A washing head wipes the glass above its brush with a flexible strip, and a second strip of the same kind closes the front gap below the brush. One piece should serve both places. Datum for the wiper: its line of seven M4 screws, 155 mm apart, 48 mm from the glass. It lies flat on a metal cover and under a clamping bar; both let go of it 15 mm from the screws, toward the glass.

The wiper must stay on the glass while the head moves in and out by a few millimetres, and trail whether the robot goes up or down. The brush is 920 mm long and its film must be caught past both ends; the end plates are 1,010 mm apart. Press is about 9 N in all. Sun, ozone, detergent. That makes 120 strips a year.

EPDM stands sun, ozone and detergent and stays soft in the cold. A constant section is extruded, cut to 980 mm and holed in a jig; that is 30 mm beyond the brush at each end and still between the plates.

The strip is 65 mm wide and 2.5 mm thick. Its edge lies 55 mm from the screws, 7 mm more than the distance to the glass, so it always bends over and trails. With 40 mm free beyond the clamp it is soft enough for the force to change little as the head moves.

Both faces taper over the last 8 mm to a 1.2 mm lip, so it wipes alike in both directions. A knife slits the lip square, as an extruded edge is too round to dry glass. The holes are 10 mm from the back edge. Below the brush the same strip simply reaches across the gap.

The part in CadQuery (millimetres):

```python
"""Rubber blade."""

import cadquery as cq

CLEAR = {3: 3.4, 4: 4.5, 5: 5.5, 6: 6.6, 8: 9}  # clearance holes
BLADE_L, BLADE_W, BLADE_T, BLADE_LIP, BLADE_BEVEL, BLADE_HEEL = 980, 65, 2.5, 1.2, 8, 0.5
BLADE_SCREWS = 7
BLADE_PITCH = 155
BLADE_EDGE = 10

BLADE_SCREW_X = [BLADE_PITCH * (k - (BLADE_SCREWS - 1) / 2) for k in range(BLADE_SCREWS)]


def holed_strip(width, t, lip):
    """Its far edge is bevelled on both faces to a lip."""
    heel, tip = -BLADE_EDGE, width - BLADE_EDGE
    half = [(heel, BLADE_HEEL), (heel + BLADE_HEEL, 0), (tip - BLADE_BEVEL, 0), (tip, (t - lip) / 2)]
    strip = (
        cq.Workplane("YZ")
        .polyline(half + [(y, t - z) for y, z in half[::-1]])
        .close()
        .extrude(BLADE_L / 2, both=True)
    )
    holes = (
        cq.Workplane("XY")
        .pushPoints([(x, 0) for x in BLADE_SCREW_X])
        .circle(CLEAR[4] / 2)
        .extrude(t)
    )
    return strip.cut(holes)


def make_rubber_blade():
    return holed_strip(BLADE_W, BLADE_T, BLADE_LIP)


result = make_rubber_blade()
```
